Requirements for the upper edge of a guitar's cutaway, where the left hand reaches for the high frets. Positions are from the tail along the centre line (y), from the centre line (x), and down from the top's face.

- From the horn the cutaway's wall is a hollow arc of 52.5 mm radius about x 84, y 470, then straight to the neck end at y 492.
- The top's outline lies further back, on hollow arcs of 34 mm about (73, 444) and 90 mm about (121.5, 476).
- The top is 3 mm thick with a 2 mm trim strip round it, 2 mm inside that outline. Both need support.
- The side wall below, and the neck block, end 21 mm down.
- A shelf beside the neck ends at x 21.5.
- The hand must slide over it without meeting a hard corner. Visible; finished with the body. 400 a year.

Between the wall and the top's outline there is up to nearly 10 mm to bridge, on a tight hollow curve. Routing it from solid mahogany gives both curves in one piece, with nothing to bend.

The block is 21 mm deep, so it stands directly on the side wall and the neck block and forms the whole upper part of the cutaway. A 45 degree bevel cuts away the corner that the hand would meet. It is widest in the middle of the curve and narrows to 1.5 mm toward the horn and the neck.

Inward the block reaches 10 mm past the top's outline, which brings it up to the shelf. A ledge 3 mm down seats the trim strip and leaves 6 mm of glue width for the top.

The part in OpenSCAD (millimetres):

```openscad
// Cutaway bevel.

$fn = 360;

BODY_L = 494;
TOP_T = 3;
SIDE_T = 2;
EDGE = 1.5; // chamfer round top and back
CUTAWAY_X = 31.5;
TAIL = [8, 258, 258];
WAIST = [166, 325, -56];
HORN = [116.5, 404.5, 20];
LOWER_BOUT = [[0, 0, 0], TAIL, [58, 143, 133], [-16, 124, 208], WAIST];
CORNER = [CUTAWAY_X, BODY_L, 0];
TREBLE = concat(LOWER_BOUT, [HORN, [CUTAWAY_X + 52.5, 470, -52.5], CORNER]);
TREBLE_FACE = concat(LOWER_BOUT, [HORN, [73, 444, -34], [CUTAWAY_X + 90, 476, -90], CORNER]);
ARMREST_DEEP = 14;
BEVEL_BLOCK = 10; // the bevel blocks reach this far in under the top
SHELF_T = 18;
SHELF_Z = -TOP_T - SHELF_T; // also the underside of the cutaway's bevel block

// The straights and arcs of an outline: [distance from its start, length, x, y, heading, radius or 0].
function runs(path, i = 0, s = 0, was = 0) =
    i == len(path) - 1 ? [] :
    let (
        x = path[i][0],
        y = path[i][1],
        r = path[i][2],
        dx = path[i + 1][0] - x,
        dy = path[i + 1][1] - y,
        dr = path[i + 1][2] - r,
        span = norm([dx, dy]),
        aim = atan2(dy, dx) - asin(dr / span),
        turn = aim - was - 360 * round((aim - was) / 360),
        heading = i == 0 ? aim : was + turn,
        arc = i == 0 ? 0 : r * turn * PI / 180,
        straight = sqrt(span * span - dr * dr)
    )
    concat(
        i == 0 ? [] : [[s, arc, x + r * sin(was), y - r * cos(was), was, r]],
        [[s + arc, straight, x + r * sin(heading), y - r * cos(heading), heading, 0]],
        runs(path, i + 1, s + arc + straight, heading)
    );

function length(path) =
    let (rows = runs(path), last = rows[len(rows) - 1])
    last[0] + last[1];

// How far along the outline it leaves that circle.
function leaves(path, circle) =
    let (index = [for (i = [0 : len(path) - 1]) if (path[i] == circle) i][0])
    runs(path)[2 * index][0];

// The point [x, y] at distance s along the outline, moved into the body by inset.
function station(path, s, inset = 0) =
    let (
        passed = [for (run = runs(path)) if (run[0] <= s) run],
        run = passed[len(passed) - 1],
        d = s - run[0],
        was = run[4],
        r = run[5],
        heading = r == 0 ? was : was + d / r * 180 / PI,
        x = run[2] + (r == 0 ? d * cos(was) : r * (sin(heading) - sin(was))),
        y = run[3] + (r == 0 ? d * sin(was) : r * (cos(was) - cos(heading)))
    )
    [x - inset * sin(heading), y + inset * cos(heading)];

// The distances that mark a stretch of an outline, close together on its arcs.
function marks(path, start, end) = [
    for (run = runs(path))
        let (low = max(start, run[0]), high = min(end, run[0] + run[1]))
        if (high - low > 0.001)
            let (n = run[5] == 0 ? 1 : ceil((high - low) / abs(run[5]) * $fn / (2 * PI)))
            for (k = [0 : n - 1]) low + (high - low) * k / n,
    end
];

// The points of a stretch of an outline.
function track(path, inset, start, end) =
    [for (s = marks(path, start, end)) station(path, s, inset)];

function reverse(points) = [for (i = [len(points) - 1 : -1 : 0]) points[i]];

// A prism between two stretches of outline, each given as [path, inset, start, end].
module between(outer, inner, low, high) {
    translate([0, 0, low])
        linear_extrude(height = high - low)
            polygon(concat(
                track(outer[0], outer[1], outer[2], outer[3]),
                reverse(track(inner[0], inner[1], inner[2], inner[3]))
            ));
}

// A strip standing along a stretch of an outline.
module wall(path, inset, thick, start, end, low, high) {
    between([path, inset, start, end], [path, inset + thick, start, end], low, high);
}

// What the 45 degree edge of the top's face takes away.
module bevel(path, start, end, deep) {
    corners = [[EDGE + 1, 1], [EDGE - deep, -deep], [EDGE - deep, 1]]; // [inset, z]
    spine = marks(path, start, end);
    last = 3 * (len(spine) - 1);

    points = [
        for (s = spine, c = corners)
            let (p = station(path, s, c[0]))
            [p[0], p[1], c[1]]
    ];
    sides = [
        for (i = [0 : 3 : last - 3], j = [0 : 2], half = [0, 1])
            let (k = (j + 1) % 3)
            half == 0 ? [i + j, i + k, i + 3 + k] : [i + j, i + 3 + k, i + 3 + j]
    ];
    polyhedron(
        points = points,
        faces = concat([[2, 1, 0]], sides, [[last, last + 1, last + 2]]),
        convexity = 6
    );
}

HORN_OUT = leaves(TREBLE, HORN);
FACE_END = length(TREBLE_FACE) - SIDE_T;

module block() {
    difference() {
        between(
            [TREBLE, 0, HORN_OUT, length(TREBLE) - SIDE_T],
            [TREBLE_FACE, BEVEL_BLOCK, HORN_OUT, FACE_END],
            SHELF_Z,
            0
        );
        wall(TREBLE_FACE, SIDE_T, BEVEL_BLOCK, HORN_OUT - 1, FACE_END + 1, -TOP_T, 1);
        bevel(TREBLE_FACE, HORN_OUT - 1, FACE_END + 1, ARMREST_DEEP);
    }
}

block();
```
